A lab vial needs a closure that keeps toluene in by pressing a soft sealing disc on the glass rim. Take the rim as datum.

- Neck, 22-400: crests up to 21.89 mm, roots up to 19.76, one right-hand start, pitch 3.175. The shoulder is at least 9.04 mm below the rim and must never be touched.
- Disc: 19.7 mm across, 2.0 thick, squeezed to 1.3 at 1.0 N·m. It must stay centred and leave with the closure.
- The rim pushes up on a ring 16.5 to 19.5 mm across, with about 170 N for months and 340 N at 1.6 N·m. At that torque the disc gives up to 0.45 mm more.
- Nothing higher than 4 mm above the rim when tight, or wider than the 27 mm body.
- Turned by dry or gloved fingers; the top is written on.
- -20 to 60 °C, solvent splashes.
- 20 million a year.

A standing load at 60 °C rules out a resin that creeps, so this is white melamine, compression moulded on a core that unscrews. White takes ink.

The ceiling is 8.6 mm deep. With the disc at 1.3 mm the skirt reaches 7.3 mm below the rim, and 7.75 at full torque, still 1.3 mm short of the highest shoulder. The roof is 2.7 mm, which brings the top to the 4 mm limit. The thread is called out on a 22.1 mm bore, with crests at 19.9 mm, so the largest neck enters. The mouth flares to 22.7 mm to centre it.

A seat 19.7 mm across and 0.9 deep centres the disc, which is glued to the ceiling, and is narrow enough for the core's tip to pass the crests. The wall there is 2.5 mm, because the seal load bends it. A rounded groove replaces a sharp ceiling corner in this brittle resin.

A hundred flutes, 0.15 mm deep, give grip. They also hold the cap in its cavity while the core turns, since shrinkage is only about 0.09 mm.

CAD program (build123d, mm):

```python
"""Cap, mouth down: z = 0 is the skirt's open end, and the glass rim is at z = 7.3 when tight."""

from math import radians, tan
from build123d import *

THREAD_D = 21.7
PLAY = 0.4  # a 22-400 cap is so much wider than its neck, at crests and roots
LINER_D = 19.7  # it passes the crests of the cap's thread untouched and covers the rim
CAP_D = 25.2  # over the ribs
CAP_H = 11.3
CAP_DRAFT = 0.7
TOP_R = 1
EDGE_R = 0.3
FLUTES = 100
FLUTE_R = 0.4
FLUTE_DEPTH = 0.15  # more than the resin shrinks, so the cavity holds the cap while the core unscrews
FLUTE_Z = 0.5  # the flutes end just above the parting line, clear of the turning core
ROOF_T = 2.7
SEAT_H = 0.9  # the seat centres the liner; it is narrower than the thread's crests, so the core's tip screws out
RELIEF_W = 0.6  # a groove round the ceiling keeps the corner's radius off the liner
RELIEF_H = 0.3
RELIEF_R = 0.25
RUN_OUT_H = 1  # the thread blends into the thick wall of the seat, where the seal load bends the skirt
RUN_OUT_R = 1
MOUTH_D = 22.7
LEAD_IN_H = 1.2  # unthreaded, it centres the cap on the neck
CAP_DEPTH = CAP_H - ROOF_T
CAP_TAPER = CAP_H * tan(radians(CAP_DRAFT))
CAP_THREAD_D = THREAD_D + PLAY
CAP_THREAD_TOP = CAP_DEPTH - SEAT_H - RUN_OUT_H
CAP_OUTSIDE = [(0, CAP_H), (CAP_D / 2 - CAP_TAPER, CAP_H, TOP_R), (CAP_D / 2, 0, EDGE_R)]
CAP_INSIDE = [
    (0, CAP_DEPTH), (LINER_D / 2 - RELIEF_W, CAP_DEPTH), (LINER_D / 2 - RELIEF_W, CAP_DEPTH + RELIEF_H, RELIEF_R),
    (LINER_D / 2, CAP_DEPTH + RELIEF_H, RELIEF_R), (LINER_D / 2, CAP_DEPTH - SEAT_H),
    (CAP_THREAD_D / 2, CAP_THREAD_TOP, RUN_OUT_R), (CAP_THREAD_D / 2, LEAD_IN_H), (MOUTH_D / 2, 0)]


def half_section(outside, inside):
    """The wall between two lines of corners, with its radii."""
    corners = outside + inside[::-1]
    with BuildSketch() as section:
        Polygon(*[corner[:2] for corner in corners], align=None)
        for r, z, radius in (corner for corner in corners if len(corner) == 3):
            fillet(section.vertices().sort_by_distance((r, z))[0], radius)
    return section.sketch


with BuildPart() as cap:
    with BuildSketch(Plane.XZ):
        add(half_section(CAP_OUTSIDE, CAP_INSIDE))
    revolve(axis=Axis.Z)
    # Fine grip ribs: the lands between flutes that widen with the draft
    with Locations((0, 0, FLUTE_Z)), PolarLocations(CAP_D / 2 + FLUTE_R - FLUTE_DEPTH, FLUTES):
        Cone(FLUTE_R, FLUTE_R + CAP_TAPER, CAP_H, align=(Align.CENTER, Align.CENTER, Align.MIN), mode=Mode.SUBTRACT)

result = cap.part
```
